On the deck of a wafer transfer machine, a 25-slot cassette needs a stop at its H-bar end, which sets the place of all its wafers, since the first stands 14.53 mm from the H-bar's face. From the middle of the seat and the deck's surface, that face lies 71.65 to the rear and is to have 0.15 of play, the seat is 100 wide, and two steel sleeves of 8 outside diameter, over M4 threads in the plate below, stand 8 out of the deck at 39 to each side and 80.3 to the rear. Operators set cassettes down by hand all day, up to 3 off their place, and the carriers bring traces of dilute acid and ammonia; we wipe with alcohol and water, and use 80 of these stops a year.

The stop's front face is the datum for the wafers, so everything else is arranged to hold that face still. It is a plain bar of PVDF, which stands the acid, the ammonia and the wiping, and it is milled, as 80 a year need no mould.

The bar is 126 long, so it spans the whole 100 seat, 17 thick and 15 high. Its face is upright for the lower 10; above that it leans back at 30° for 5, which gives 5 x tan 30° = 2.9 of lead-in for a cassette set down off its place.

Two bores of 8.1 fit the sleeves with 0.1 of play and so place the face. Counterbores of 10 start 8 above the deck, level with the sleeves' tops. A 9 mm washer then presses on steel and only laps the plastic, so the screws stay tight even if the PVDF creeps. Their heads end 2.2 under the top, out of the cassette's way.

CAD program (OpenSCAD, mm):

```openscad
// Nest rear block.

$fn = 96;

NEST_H = 15;
NEST_LEAD = 5;
NEST_BLOCK_T = 17;
NEST_REAR_L = 126;
NEST_SCREW_IN = 8.5;
NEST_GRIP = 8;
NEST_COUNTERBORE = 10;
SLEEVE_D = 8;  // steel sleeves stand in the top plate, locate the blocks and take the screws' force
SLEEVE_HOLE = SLEEVE_D + 0.1;
GUIDE_FLANK = 30;  // of the lead-ins that guide a carrier down
NEST_REAR_HOLES = 78;

eps = 0.01;

// A bar along x whose face y = 0 locates a carrier, with a lead-in above it.
module locating_block(length, thick, high, lead) {
    rotate([90, 0, 90])
        linear_extrude(length, center = true)
            polygon([
                [0, 0],
                [thick, 0],
                [thick, high],
                [lead * tan(GUIDE_FLANK), high],
                [0, high - lead]
            ]);
}

// A hole for the sleeve, with a counterbore for the screw's head above it.
module sleeve_bore() {
    translate([0, 0, NEST_GRIP])
        cylinder(d = NEST_COUNTERBORE, h = NEST_H - NEST_GRIP + eps);
    translate([0, 0, -eps])
        cylinder(d = SLEEVE_HOLE, h = NEST_GRIP + 2 * eps);
}

difference() {
    locating_block(NEST_REAR_L, NEST_BLOCK_T, NEST_H, NEST_LEAD);
    for (side = [-1, 1])
        translate([side * NEST_REAR_HOLES / 2, NEST_SCREW_IN, 0])
            sleeve_bore();
}
```
